- Connects a gearmotor's shaft to the spindle of a food stirrer, in line with it.
- Datum: the spindle's shoulder; z toward the motor.
- Spindle end: 14 mm across, up to z 22.5, with a 5 × 5 × 18 key centred at z 11. Motor shaft: 14 mm, from z 24 on, with a 5 × 5 key from z 26. Both keys stand 2 mm proud, at the same angle.
- The motor's mount closes the space at z 48; its screw heads begin 21.7 off the axis.
- An M5 × 12 set screw bears on the spindle at z 14, 60° from the keys. Its outer end is the target of a switch whose face is at radius 20.
- Torque 30 N m, peak 45, both ways, at up to 30 rpm.
- Dry, inside a closed cover. 300 a year.

What decides the material is the spindle's short key. At 45 N m it pushes with 45 / 0.007 = 6.4 kN. Only 13 mm of it is straight and 2 mm stands proud, so the keyway's flank takes 247 MPa. 304 would yield at about 210, so the sleeve is 42CrMo4.

It is a plain sleeve, turned and reamed to 14 mm, because both shafts have that size. One keyway, 5 wide and 2.3 deep, is broached from end to end and serves both keys. At 44 long it covers the whole spindle end and 20 mm of the motor's shaft, and stops 4 short of the mount.

The outside is 28 mm. That leaves 4.7 of wall over the keyway and 7 for the set screw's thread, and clears the screw heads by 7.7. The tapped hole sits at z 14, 60° from the keyway. There the screw's end stands at radius 19, 1 mm from the switch.

The part in CadQuery (millimetres):

```python
"""Coupling. The spindle's shoulder, z 0 in the brief, lies at z = 31 here; z runs toward the motor."""

import math

import cadquery as cq

GEARMOTOR_SHAFT = 14
COUPLING_Z = (31, 75)
INDEX_Z = 45
PARK = 30  # the angle at which the stirrer parks: the set screw then faces the switch, which lies on +y
FLAG_WAY = (math.sin(math.radians(PARK)), math.cos(math.radians(PARK)), 0)  # the coupling's screw, which the switch behind the spindle sees when parked

KEYWAY = 2.3  # DIN 6885: depth in the hub for a 5 x 5 key

length = COUPLING_Z[1] - COUPLING_Z[0]

coupling = (
    cq.Workplane("XY", origin=(0, 0, COUPLING_Z[0]))
    .circle(28 / 2)
    .circle(GEARMOTOR_SHAFT / 2)
    .extrude(length)
    .faces("<Z or >Z")
    .edges()
    .chamfer(0.5)
)

keyway = cq.Workplane("XY", origin=(0, 0, COUPLING_Z[0])).box(
    GEARMOTOR_SHAFT / 2 + KEYWAY, 5, length, centered=(False, True, False)
)

set_screw = (
    cq.Workplane(cq.Plane(origin=(0, 0, INDEX_Z), xDir=(0, 0, 1), normal=FLAG_WAY))
    .circle(5 / 2)
    .extrude(20)
)

result = coupling.cut(keyway).cut(set_screw)
```
